Two motor controllers sit beside each arm tube of a spraying drone, and they need a cover. An identical piece, turned over, closes from below. We need 160,000 a year.

Datum: where the tube's axis meets the rotor's; x outward, z up, seam at z = 0. The tube is 50 mm across, with 4.1 mm holes in its top and bottom at x -120. From x -95 outward it sits in a round socket, 57 mm across. The finned heat sinks span x -155 to -67. Their walls' outer faces are at y ±53.5, fin tips at ±60.5, ends at z 28.8. Fins are 1.5 mm thick, every 5 mm from x -135.5 to -80.5. Each end has screw ports for 2.9 mm screws at x -145 and -71, y ±56. The round motor pod, 154 mm across, leans 3 degrees toward one cover and away from the other. Lamp lenses, 14 mm wide and 17 mm high above the seam, look out at 45 degrees at (-162, ±54).

Rotor wash blows down on it; so do sun and pesticide.

Sun and spray point to ASA, and 160,000 a year to a mould that opens straight up from the seam. The cover is a tray 31 mm high with a 2.2 mm wall, so its roof lands on the heat sinks' ends at 28.8 mm and four screws hold it there. Walls lean 1.5 degrees.

Cooling decides the openings. Eight slots a side, 2.8 mm wide, cut roof and flank outside the heat sinks' walls. Those over the fins lie between them, so the rotor's wash blows straight through. Six more slots open the roof near the tube.

A 4 mm peg under the roof enters the tube's hole and stops the box from turning or sliding. The edge facing the pod starts 1.5 mm clear and opens at 3 degrees, so it suits the pod's lean either way up. The two inboard corners are cut at 45 degrees and open for the lenses. The narrow slots will wear the mould first.

The model, in CadQuery:

```python
"""Controller cover."""

import math
import cadquery as cq

SIDES = (1, -1)
TUBE_D, TUBE_BORE = 50, 46
DRAFT = 1.5


def tan(degrees):
    return math.tan(math.radians(degrees))


BOX_PEG_X = -120
POD_R = 77
BOX_END, BOX_HALF_W, BOX_HALF_H, BOX_CHAMFER, BOX_WALL = -172, 64, 31, 20, 2.2
LENS_X, LENS_Y = BOX_END + BOX_CHAMFER / 2, BOX_HALF_W - BOX_CHAMFER / 2
LENS_HALF_W, LENS_HALF_H = 7, 17
CASE_HALF = BOX_HALF_H - BOX_WALL
CASE_BACK = (51, 53.5)
CASE_PORTS, CASE_PORT_Y = (-145, -71), 56
FIN_VENTS, TOP_VENTS = (-78, -83, -88, -93, -98, -128, -133, -138), (-94, -102, -110)


def box_plan(z, grow=0):
    """The box's outline at height z, with every edge moved out by grow."""
    shift = grow * tan(22.5)
    x_front, x_side, x_end = -30 + grow, BOX_END + BOX_CHAMFER - shift, BOX_END - grow
    y_side, y_end = BOX_HALF_W + grow, BOX_HALF_W - BOX_CHAMFER + shift
    points = [(x_front, -y_side, z), (x_front, y_side, z), (x_side, y_side, z),
              (x_end, y_end, z), (x_end, -y_end, z), (x_side, -y_side, z)]
    wire = cq.Wire.makePolygon([cq.Vector(*p) for p in points], close=True)
    return wire.fillet(5 + grow, [v for v in wire.Vertices() if v.Center().x < -100])


def box_block(height, grow=0):
    """The box's outline extruded up from z = 0; it narrows by the draft on the way."""
    foot, head = box_plan(0, grow), box_plan(height, grow - height * tan(DRAFT))
    return cq.Workplane(obj=cq.Solid.makeLoft([foot, head], True))


def drafted_rect(width, length, z0, z1, draft):
    """A rectangular core from z0 to z1, which narrows toward z1 by its draft."""
    inset = 2 * abs(z1 - z0) * tan(draft)
    return (
        cq.Workplane("XY", origin=(0, 0, z0))
        .rect(width, length)
        .workplane(offset=z1 - z0)
        .rect(width - inset, length - inset)
        .loft(ruled=True)
    )


cover = box_block(BOX_HALF_H).faces(">Z").edges().fillet(2.5)
cover = cover.cut(box_block(CASE_HALF, -BOX_WALL).faces(">Z").edges().fillet(BOX_WALL / 4))

pod_r = POD_R + 1.5
cover = cover.cut(cq.Workplane(obj=cq.Solid.makeCone(pod_r, pod_r + BOX_HALF_H * tan(3), BOX_HALF_H)))

# For the tube and the two lenses.
cover = cover.cut(cq.Workplane("YZ", origin=(BOX_END - 1, 0, 0)).circle(TUBE_D / 2).extrude(6))
window = drafted_rect(2 * LENS_HALF_W + 1, 12, 0, LENS_HALF_H, DRAFT)
for side in SIDES:
    cover = cover.cut(window.rotate((0, 0, 0), (0, 0, 1), side * 45).translate((LENS_X, side * LENS_Y, 0)))

# keys the box to the tube
peg_length = CASE_HALF - (TUBE_BORE / 2 - 0.5)
peg = cq.Solid.makeCone(2, 2 - peg_length * tan(0.6), peg_length,
                        cq.Vector(BOX_PEG_X, 0, CASE_HALF), cq.Vector(0, 0, -1))
cover = cover.union(cq.Workplane(obj=peg))

cover = cover.cut(
    cq.Workplane("XY", origin=(0, 0, CASE_HALF))
    .pushPoints([(x, side * CASE_PORT_Y) for x in CASE_PORTS for side in SIDES])
    .circle(3.2 / 2)
    .extrude(BOX_WALL)
)

# The downwash passes through them, outside the heat sinks' walls.
vent_y0, vent_y1 = CASE_BACK[1] + 0.5, 70
fin_vent = drafted_rect(2.8, vent_y1 - vent_y0, BOX_HALF_H, 7, 0.6)
for x in FIN_VENTS:
    for side in SIDES:
        cover = cover.cut(fin_vent.translate((x, side * (vent_y0 + vent_y1) / 2, 0)))

cover = cover.cut(
    cq.Workplane("XY", origin=(0, 0, CASE_HALF))
    .pushPoints([(x, side * 20) for x in TOP_VENTS for side in SIDES])
    .slot2D(18, 3, 90)
    .extrude(BOX_WALL)
)

result = cover
```
